The sensor head of a field robot stands on a round steel post of 40 mm, and this piece joins the post's lower end to the roof. Below it lie a 1.5 mm aluminium roof sheet and a steel pad 110 mm square, with M8 threads 40 mm to each side of the post's axis in both directions; rubber cable entries in the roof begin 72 mm ahead of that axis and behind it. The head weighs about 14 kg with its centre 250 mm above the roof, and threefold jolts tip it with 103 N m in any direction, outdoors; 20 are needed a year.

This is a flat flange, laser-cut from S235 plate so that the post can be welded to its middle. It is as large as the pad, 110 × 110 mm, and so clamps the thin roof sheet over almost all of the pad's face and not just under the screws. That also leaves 17 mm to the cable entries.

The thickness follows from tipping. With the screws 80 mm apart, 103 N m pulls with 1.29 kN on one pair, 20 mm outside the post's wall. Over the full width of a 6 mm plate that is 39 MPa. Tipping over a corner is worse: one screw takes 0.91 kN, 37 mm outside the wall, and the plate, 116 mm wide on that slant, sees 48 MPa. Close to the post it will be more, and mild steel has plenty in hand.

Four 9 mm holes take the M8 screws. The corners are rounded to 12 mm and the plate is tumbled, because hands reach round it when the head is wired. Once welded to the post, it is painted black against rust.

The model, in build123d:

```python
"""Post foot."""

from build123d import *

CLEAR = {3: 3.4, 4: 4.5, 5: 5.5, 6: 6.6, 8: 9, 10: 11}
PAD = 110
PAD_BOLT = 40
FOOT_T = 6
UNDER = (Align.CENTER, Align.CENTER, Align.MAX)
CUT = Mode.SUBTRACT


def corners(size):
    """The corners of a centred rectangle; two points if one side is 0."""
    return sorted({(i * size[0] / 2 + 0.0, j * size[1] / 2 + 0.0) for i in (-1, 1) for j in (-1, 1)})


def holes(places, d, depth, top=0):
    """Holes down the z axis of each place; a point (x, y) lies at the height top."""
    with Locations(*[p if isinstance(p, Location) else Pos(*p, top) for p in places]):
        Cylinder(d / 2, depth, align=UNDER, mode=CUT)


def slab(size, height, radius, z=0, centre=(0, 0), mode=Mode.ADD):
    """A block with round upright corners."""
    with BuildSketch(Plane.XY.offset(z)) as outline:
        with Locations(centre):
            RectangleRounded(*size, radius)
    extrude(outline.sketch, height, mode=mode)


with BuildPart() as foot:
    slab((PAD, PAD), FOOT_T, 12)
    holes(corners((2 * PAD_BOLT,) * 2), CLEAR[8], FOOT_T, FOOT_T)

result = foot.part
```
